Running down the middle of a robot's forearm, this shaft brings 15 N m at 2500 rpm to a mitre gear in the wrist. Measured from the gear's apex, the gear has a 12 mm bore from 14 to 28.5 mm and a 4 × 4 × 12 mm key centred at 21.7 mm, a 0.5 mm shim lies behind it, a 12 mm ball bearing sits from 29 to 37, a 15 mm lip seal from 41 to 48 and a 15 mm bearing from 67 to 72, and the next support is 465 mm further on. At 455 mm the shaft ends inside a pressed coupling that grips 15 mm from 411 to 425 and has a 16-tooth spline, module 0.8; the surrounding bore is 17 mm as far as 154 mm and at least 20 mm from there to the next support, and 1000 shafts are needed a year.

Whirling is the first check on a thin shaft with 465 mm between supports. A plain 15 mm steel bar whirls at about 8400 rpm over that span, more than three times its speed, and still has 1 mm all round in the 17 mm bore. So most of the length is simply 15 mm.

At the front it steps down to 12 mm at 37 mm, and that shoulder locates the bearing, with the gear in front. The shaft stops at 14.5 mm, half a millimetre inside the gear, so a washer on the M4 end thread clamps the gear and not the shaft.

At the rear come a 10.7 mm neck for the hob's run-out, 16 mm of spline and a short nose. The neck sees 62 MPa, the keyed end about 90, which suits 42CrMo4. It is turned at its ends, hobbed, induction-hardened for the seal and spline, and ground on both diameters.

CAD program (CadQuery, mm):

```python
"""Twist shaft."""

import math
import cadquery as cq

FOREARM = 1025
EDGE = 0.5  # lead-in on turned edges, and the break on cut edges that a hand meets
BACKLASH = 0.05  # off each spline tooth. Flanks stay as hobbed and induction-hardened, and aren't ground
PITCH = 0.7  # M4
TAP_DRILL = 3.3


def polar(radius, angle):
    return radius * math.cos(math.radians(angle)), radius * math.sin(math.radians(angle))


def half_tooth(module, count, r, thinner):
    """Half the angle that a tooth fills at radius r."""
    pressure, base = math.radians(20), module * count / 2 * math.cos(math.radians(20))
    roll = math.acos(min(base / r, 1))
    return (math.pi / 2 - thinner / module) / count + math.tan(pressure) - pressure - math.tan(roll) + roll


def hob(module, count, z0, z1):
    """The gaps between involute teeth of 20 degrees from z0 to z1; the first tooth stands on +x."""
    root, tip = module * (count / 2 - 1.25), module * (count / 2 + 1) + 0.05
    foot = module * count / 2 * math.cos(math.radians(20))
    middle = (foot + tip) / 2

    def at(r, side, k):
        return polar(r, 360 * k / count + side * math.degrees(half_tooth(module, count, r, BACKLASH)))

    gaps = (
        cq.Workplane("XY", origin=(0, 0, z0))
        .circle(module * (count + 2) / 2 + 2)
        .moveTo(*at(root, -1, 0))
    )
    for k in range(count):
        gaps = (
            gaps.lineTo(*at(foot, -1, k))
            .threePointArc(at(middle, -1, k), at(tip, -1, k))
            .lineTo(*at(tip, 1, k))
            .threePointArc(at(middle, 1, k), at(foot, 1, k))
            .lineTo(*at(root, 1, k))
            .lineTo(*at(root, -1, k + 1))
        )
    return gaps.close().extrude(z1 - z0)


# An involute spline on the shaft's end: a neck for the hob's run-out, the teeth, and a nose that leads them in
SPLINE_MODULE, SPLINE_RUN_OUT, SPLINE_NOSE = 0.8, 12, 2
SPLINE_COUNT, SPLINE_LONG = 16, 16

TWIST_D = 15
TWIST_BAR_ENDS = (125, 570)  # bar and shaft are pressed into one coupling, as the lathe takes 500
TWIST_SHAFT_START = 14.5
TWIST_SHAFT_END = FOREARM - TWIST_BAR_ENDS[1]

# A parallel key, DIN 6885 A, on the +x side of the shaft, its middle at z
KEY_SHAFT, KEY_WIDTH, KEY_LENGTH, KEY_Z = 12, 4, 12, 21.7
KEY_HEIGHT, KEY_DEPTH = 4, 2.5

THREAD_D, THREAD = 4, 11

teeth_z1 = TWIST_SHAFT_END - SPLINE_NOSE
teeth_z0 = teeth_z1 - SPLINE_LONG
neck_z0 = teeth_z0 - SPLINE_RUN_OUT
seat_r, shaft_r = KEY_SHAFT / 2, TWIST_D / 2
neck_r = round(SPLINE_MODULE * (SPLINE_COUNT - 2.6), 1) / 2
tip_r = SPLINE_MODULE * (SPLINE_COUNT + 2) / 2

shaft = (
    cq.Workplane("XZ")
    .polyline([
        (0, TWIST_SHAFT_START),
        (seat_r - EDGE, TWIST_SHAFT_START),
        (seat_r, TWIST_SHAFT_START + EDGE),
        (seat_r, 37),
        (shaft_r - EDGE, 37),
        (shaft_r, 37 + EDGE),
        (shaft_r, neck_z0 - EDGE),
        (shaft_r - EDGE, neck_z0),
        (neck_r, neck_z0),
        (neck_r, teeth_z0),
        (tip_r, teeth_z0),
        (tip_r, teeth_z1 - EDGE),
        (tip_r - EDGE, teeth_z1),
        (neck_r, teeth_z1),
        (neck_r, TWIST_SHAFT_END - EDGE),
        (neck_r - EDGE, TWIST_SHAFT_END),
        (0, TWIST_SHAFT_END),
    ])
    .close()
    .revolve(360, (0, 0), (0, 1))
)

key_seat = (
    cq.Workplane("YZ", origin=(KEY_SHAFT / 2 - KEY_DEPTH, 0, KEY_Z))
    .slot2D(KEY_LENGTH, KEY_WIDTH, 90)
    .extrude(KEY_HEIGHT)
)

# Threads stand at their major diameter
depth = THREAD + 3 * PITCH
shaft_end_hole = (
    cq.Workplane("XZ", origin=(0, 0, TWIST_SHAFT_START))
    .polyline([
        (0, -0.01),
        (THREAD_D / 2, -0.01),
        (THREAD_D / 2, THREAD),
        (TAP_DRILL / 2, THREAD),
        (TAP_DRILL / 2, depth),
        (0, depth + 0.3 * TAP_DRILL),
    ])
    .close()
    .revolve(360, (0, 0), (0, 1))
)

result = (
    shaft.cut(key_seat)
    .cut(hob(SPLINE_MODULE, SPLINE_COUNT, teeth_z0, teeth_z1))
    .cut(shaft_end_hole)
)
```
